Where each of a spraying drone's six arms leaves the body, it passes through an opening shared by the upper and lower covers. Something must close the gap round it.

- The arm there is a rounded rectangle, 52 mm wide and 40 mm high with 6 mm corners. Its sides lean in 1.5 degrees above and below mid-height.
- The opening is 55 x 43 mm with 8 mm corners, split at mid-height. The upper cover lifts off for service.
- Measured from the craft's centre, the cover walls lie between 185.4 and 189.1 mm. They are 1.5 and 2 mm thick and lean 4 degrees.
- It goes on over the arm's free end, which is 40 mm round.
- It meets sun, farm chemicals and daily hosing, and the arm shakes in flight.
- 600 a year.

The gap is only 1.5 mm all round, between a shaking arm and thin covers, so the piece should be soft and hold itself in place. EPDM stands sun, water and water-based sprays, and 600 a year with a grooved outside suits a simple rubber mould. Oils and solvents in some farm chemicals swell it, so spilt concentrate must be rinsed off at once.

The bore copies the arm's section, leaning sides included, but 0.3 mm smaller all round, so it grips and cannot turn. The outside is a groove between two lips. The groove's floor is 55 x 43 mm and fills the opening. The lips are 59 x 47 mm, so they overlap the cover by 2 mm inside and out.

The groove is 4.5 mm wide because the leaning walls sweep 3.7 mm along the arm. With two lips of 2 mm the collar is 8.5 mm long. The lower cover holds it, and the upper one is pressed down into the same groove without glue.

The bore is 51.4 x 39.4 mm, 0.6 mm less than the arm both ways, so that a 1.8 mm wall is squeezed into the 1.5 mm gap. With a bore of exactly the arm's size nothing would squeeze the rubber, and a collar moulded only 0.2 mm thin would let hosed water past. This one keeps about 0.1 mm of squeeze even then, so its wall must be moulded to within 0.2 mm. A soft grade, about 40 Shore A, spares the thin covers.

CAD program (CadQuery, mm):

```python
"""Root collar. x runs outward along the arm from the collar's inner face, which sits 183 mm from the craft's centre; z is up."""

import math
import cadquery as cq

ROOT_BEAM = (52, 40)
ROOT_CORNER = 6
ROOT_DRAFT = 1.5
COLLAR_LIP = 2
COLLAR_GROOVE = 4.5
COLLAR_NECK = 1.5
COLLAR_RIM = 3.5
COLLAR_SQUEEZE = 0.3      # the bore is so much smaller all round than the arm, which presses the neck into the opening


def sin(degrees):
    return math.sin(math.radians(degrees))


def cos(degrees):
    return math.cos(math.radians(degrees))


def tan(degrees):
    return math.tan(math.radians(degrees))


NOTCH = (ROOT_BEAM[0] + 2 * COLLAR_NECK, ROOT_BEAM[1] + 2 * COLLAR_NECK, 8)


def root_section(size, corner):
    """A rounded rectangle whose sides lean in from the parting."""
    w, h = size[0] / 2, size[1] / 2
    side = w - (h - corner) * tan(ROOT_DRAFT)
    flat, rise = side - corner, h - corner
    mid_y, mid_z = flat + corner * cos(45), rise + corner * sin(45)
    return (
        cq.Workplane("YZ")
        .moveTo(w, 0)
        .lineTo(side, rise)
        .threePointArc((mid_y, mid_z), (flat, h))
        .lineTo(-flat, h)
        .threePointArc((-mid_y, mid_z), (-side, rise))
        .lineTo(-w, 0)
        .lineTo(-side, -rise)
        .threePointArc((-mid_y, -mid_z), (-flat, -h))
        .lineTo(flat, -h)
        .threePointArc((mid_y, -mid_z), (side, -rise))
        .close()
    )


def collar_skin():
    def layer(start, length, rim):
        return (
            cq.Workplane("YZ", origin=(start, 0, 0))
            .rect(ROOT_BEAM[0] + 2 * rim, ROOT_BEAM[1] + 2 * rim)
            .extrude(length)
            .edges("|X")
            .fillet(NOTCH[2] - COLLAR_NECK + rim)
        )

    return (
        layer(0, COLLAR_LIP, COLLAR_RIM)
        .union(layer(COLLAR_LIP, COLLAR_GROOVE, COLLAR_NECK))
        .union(layer(COLLAR_LIP + COLLAR_GROOVE, COLLAR_LIP, COLLAR_RIM))
    )


skin = collar_skin()
bore = root_section([side - 2 * COLLAR_SQUEEZE for side in ROOT_BEAM], ROOT_CORNER - COLLAR_SQUEEZE)
collar = skin.cut(bore.extrude(2 * COLLAR_LIP + COLLAR_GROOVE))

result = collar
```
